This piece joins the crank of a toggle clamp to the clevis on its piston rod. Each end turns on a hardened 12 mm pin in a fork with an 8 mm gap, and under load the pin centres must stand 36 mm apart. Locked, the piece is squeezed with 28.6 kN; in daily work it sees 6.6 kN and swings through about 80 degrees on the clevis. A fixed stop lies 10.49 mm beyond the crank pin's centre and must not be touched. At the other end the fork's floor is 12 mm from the clevis pin, and a release plunger waits 10.52 mm from that pin, square to the locked piece, to push on its edge. Grease has to last for life. Plan for 2,000 a year.

Squeezed between two hard pins, the link needs hard eyes and a tough core: 16MnCr5, cut from plate, case-hardened, then ground on both faces and in both eyes. At 7.8 mm thick it has 0.2 mm of play in the forks.

After the chamfers each eye bears on 7.0 mm, so the worst pressure is 28,600 / (12 × 7.0) = 340 MPa. The 21 mm wide shank sees 175 MPa.

The eyes are 12.03 mm and sit 36.03 mm apart. Under compression the pins bear on their inner sides, which brings the pin centres to exactly 36 mm. A 2 mm grease hole enters each eye from its outer end, where compression puts no load.

The clevis end has a 10.5 mm radius, right up to the plunger. The crank end is 0.3 mm shorter, which keeps it clear of the stop.

The model, in FreeCAD:

```python
"""Link. Each eye has a grease hole on its unloaded side."""

import FreeCAD as App
import Part
from FreeCAD import Vector

LEAD_IN = 0.4  # chamfer at the mouths of holes
SHAFT_Z = 25
ROD_Z = 61
LINK = ROD_Z - SHAFT_Z
PIN_D = 12
EYE_R = 10.5
LINK_T = 7.8
PIN_PLAY = 0.03
GREASE_D = 2
LINK_RELIEF = 0.3
LINK_EYES = (-PIN_PLAY / 2, LINK + PIN_PLAY / 2)  # the pins bear on the inner sides of the eyes


def link_outline():
    """Its first end stays clear of the stop that the crank lands on."""
    a = Vector(LINK_RELIEF, -EYE_R, 0)
    b = Vector(LINK, -EYE_R, 0)
    c = Vector(LINK, EYE_R, 0)
    d = Vector(LINK_RELIEF, EYE_R, 0)
    return Part.Face(Part.Wire([
        Part.LineSegment(a, b).toShape(),
        Part.Arc(b, Vector(LINK + EYE_R, 0, 0), c).toShape(),
        Part.LineSegment(c, d).toShape(),
        Part.Arc(d, Vector(LINK_RELIEF - EYE_R, 0, 0), a).toShape(),
    ]))


part = link_outline().extrude(Vector(0, 0, LINK_T))
for x in LINK_EYES:
    part = part.cut(Part.makeCylinder((PIN_D + PIN_PLAY) / 2, LINK_T + 2, Vector(x, 0, -1)))

# outline and pin holes, on both faces
part = part.makeChamfer(LEAD_IN, [e for e in part.Edges if e.BoundBox.ZLength < LINK_T / 2])

for x, way in zip(LINK_EYES, (-1, 1)):
    start = Vector(x + way * (EYE_R + 1), 0, LINK_T / 2)
    part = part.cut(Part.makeCylinder(GREASE_D / 2, EYE_R, start, Vector(-way, 0, 0)))

result = part
Part.show(result)
```
